The cover round a 1 kW, 13.56 MHz plasma source has a flat wall on its right, which must carry a fan, let its air through and keep the RF in; we need 40 a year. Its outer face lies 262 mm from the source's axis, and the source's top plate comes out to 249.5 mm; the wall stands on the source's base, a cover ring lies on it 205 mm higher, and on either side it meets a curved sheet of 282 mm inside radius that ends 22.8° from the wall's middle. The fan's plate has a 160 mm bore, centred 109 mm above the base and 15 mm to the rear of the middle, and screw holes 164 mm apart across and 172 mm in height; with its fan it weighs 1.7 kg.

A thick plate can be wall, screen and fan mount in one, so I mill this from 12 mm 6061 and powder coat it. It ends 0.5 mm short of the top plate.

Coated all over, the wall would touch its neighbours only through the screws, and RF would leak at the seams. So I have the top and bottom edges, both ends and all threads masked before coating, and the bare faces get a conducting chromate film. The neighbours must be bare and conducting where they meet the wall, too, or the seams still leak. I ask their designers to keep paint and anodising off the base and the cover ring where the wall's edges lie, 252 by 12 mm, and off the last 20 mm inside each curved sheet, and to give these places the same film.

In front of the fan are 73 holes of 12 mm, in staggered rows with 4 mm of metal between them. Each is as deep as it is wide, which weakens RF by about 32 dB, and they open 83 cm² for the air. A thin sheet with the same holes would screen far less.

The thickness also carries every thread. Two M5 from the base and two M4 from the cover ring go into the edges, and the fan's four M4 go right through.

The ends are milled to a radius of 282 mm, so that the curved sheets lie on them and overlap by about 18 mm. Three M4 screws in each end draw the sheet tight. The wall is 209 mm wide outside and 252 mm inside.

The part in build123d (millimetres):

```python
"""Right flat, drawn looking to -y, with +x to the rear; the source's axis is at x = y = 0, and the top of its base at z = 23."""

from math import hypot
from typing import NamedTuple
from build123d import *

CUT = Mode.SUBTRACT
HERE = (Location(),)
WAY = {"+x": (1, 0, 0), "-x": (-1, 0, 0), "+y": (0, 1, 0), "-y": (0, -1, 0), "+z": (0, 0, 1), "-z": (0, 0, -1)}
ACROSS = {"+x": "+y", "-x": "-y", "+y": "-x", "-y": "+x", "+z": "+x", "-z": "+x"}
SIDES = (-1, 1)


def point(along, spot, level):
    u, v = spot
    return {"x": (level, u, v), "y": (u, level, v), "z": (u, v, level)}[along[-1]]


def facing(at, way, turn=0):
    """A frame whose z looks along way; its y is up where way is level."""
    return Location(Plane(at, WAY[ACROSS[way]], WAY[way])) * Rot(0, 0, turn)


def outward(side, x, y, z):
    return facing((side * x, y, z), "+x" if side > 0 else "-x")


def grid(us, vs):
    return [(u, v) for u in us for v in vs]


def corners(u, v, about=(0, 0)):
    return grid((about[0] - u, about[0] + u), (about[1] - v, about[1] + v))


def middle(pair):
    return (pair[0] + pair[1]) / 2


def extent(pair):
    return pair[1] - pair[0]


class Screws(NamedTuple):
    """Like screws that go in along way; their heads bear at level, and they pass grip before the thread takes them."""

    kind: str
    d: float
    length: float
    grip: float
    way: str
    level: float
    spots: list
    sink: float = 0
    frames: tuple = HERE
    stuff: str = "Stainless"

    @property
    def name(self):
        return f"{self.stuff} {HEADS[self.kind]} screw M{self.d}x{self.length}"

    def seats(self, frames=None):
        back = {"+": "-", "-": "+"}[self.way[0]] + self.way[1]
        return [frame * facing(point(self.way, spot, self.level), back) for frame in frames or self.frames for spot in self.spots]


CAP, BUTTON, HEX = "ISO4762", "ISO7380", "ISO4017"
HEADS = {CAP: "cap", BUTTON: "button", HEX: "hexagon"}
PITCH = {3: 0.5, 4: 0.7, 5: 0.8, 6: 1, 8: 1.25, 10: 1.5, 12: 1.75, 16: 2, 20: 2.5}
SHEET = 2
COVER_R, COVER_FLAT, FLAT_T, FLAT_X = 282, 262, 12, 126
SOURCE_BASE_T, COVER_TOP, COVER_RING_T = 23, 228, 5
QUARTERS = tuple(Rot(0, 0, a) for a in (0, 90, 180, 270))
POSTS = tuple(Rot(0, 0, 45) * quarter for quarter in QUARTERS)
FAN_AT = (15, 132)
FAN_PLATE_T = 15
FAN_BORE = 160
SCREEN_HOLE = 12
FANS = tuple(outward(side, COVER_FLAT, *FAN_AT) for side in SIDES)
FLAT_SCREW = Screws(CAP, 5, 20, 10, "+z", SOURCE_BASE_T - 10, grid((-70, 70), [FLAT_T / 2 - COVER_FLAT]), SOURCE_BASE_T - 10, QUARTERS)
COVER_RING_SCREW = Screws(CAP, 4, 12, COVER_RING_T, "-z", COVER_TOP + COVER_RING_T, FLAT_SCREW.spots, frames=QUARTERS)
SHEET_EDGE_SEATS = [Rot(0, 0, a) * Pos(0, 0, z) for a in (-20.7, 20.7) for z in (45, 125, 205)]
SHEET_FOOT_SEATS = [Rot(0, 0, a) * Pos(0, 0, SOURCE_BASE_T + 7) for a in (-8, 8)]
COVER_SHEET_SCREW = Screws(BUTTON, 4, 8, SHEET, "-x", COVER_R + SHEET, [(0, 0)], frames=tuple(post * seat for post in POSTS for seat in SHEET_EDGE_SEATS + SHEET_FOOT_SEATS))
FAN_PLATE_SCREW = Screws(BUTTON, 4, 25, FAN_PLATE_T, "-z", FAN_PLATE_T, corners(82, 86), frames=FANS)


def span(size):
    return sorted(size) if isinstance(size, (tuple, list)) else (-size, size)


def across(along, reach):
    return Plane(point(along, (0, 0), span(reach)[0]), WAY["+y" if along == "x" else "+x"], WAY["-y" if along == "y" else "+" + along])


def pull(sketch, along, reach, mode):
    extrude(sketch, extent(span(reach)), dir=WAY["+" + along], mode=mode)


def block(x, y, z, r=0, along="z", mode=Mode.ADD):
    """An extruded rectangle, with corners of r."""
    u, v, reach = {"x": (y, z, x), "y": (x, z, y), "z": (x, y, z)}[along]
    pads(along, [(middle(span(u)), middle(span(v)))], (extent(span(u)) / 2, extent(span(v)) / 2), reach, r, mode)


def pads(along, spots, half, reach, r=0, mode=Mode.ADD):
    with BuildSketch(across(along, reach)) as outline:
        with Locations(*spots):
            RectangleRounded(2 * half[0], 2 * half[1], r) if r else Rectangle(2 * half[0], 2 * half[1])
    pull(outline.sketch, along, reach, mode)


def rods(along, spots, d, reach, mode=Mode.ADD):
    with BuildSketch(across(along, reach)) as outline:
        with Locations(*spots):
            Circle(d / 2)
    pull(outline.sketch, along, reach, mode)


def disc(d, z, mode=Mode.ADD):
    rods("z", [(0, 0)], d, z, mode)


def drilled(frames, d, z):
    with Locations(*[frame * Pos(0, 0, middle(z)) for frame in frames]):
        Cylinder(d / 2, extent(z), mode=CUT)


def tap(screws, frames=None, further=0):
    drilled(screws.seats(frames), screws.d, (-screws.length - 2 * PITCH[screws.d] - further, 0.1 - screws.grip))


def cover_flat():
    """The plate with its rounded ends, and the threads for the base, the cover ring and the curved sheets."""
    heights = SOURCE_BASE_T, COVER_TOP
    block(FLAT_X, (-COVER_FLAT, FLAT_T - COVER_FLAT), heights)
    disc(2 * COVER_R, heights, Mode.INTERSECT)
    tap(FLAT_SCREW, HERE)
    tap(COVER_RING_SCREW, HERE)
    tap(COVER_SHEET_SCREW, further=FLAT_T)


def fan_flat(fan):
    cover_flat()
    screen = [(16 * (k + row % 2 / 2), 14 * row) for k in range(-5, 6) for row in range(-5, 6)]
    drilled([fan * Pos(u, v) for u, v in screen if hypot(u, v) < FAN_BORE / 2 - 7], SCREEN_HOLE, (-FLAT_T, 0))
    tap(FAN_PLATE_SCREW, [fan], FLAT_T)


# Powder coated, but for the top and bottom edges, both ends and all threads: these are masked and chromated, to conduct RF to the neighbours.
with BuildPart() as flat:
    fan_flat(Rot(0, 0, -90) * FANS[1])

result = flat.part
```
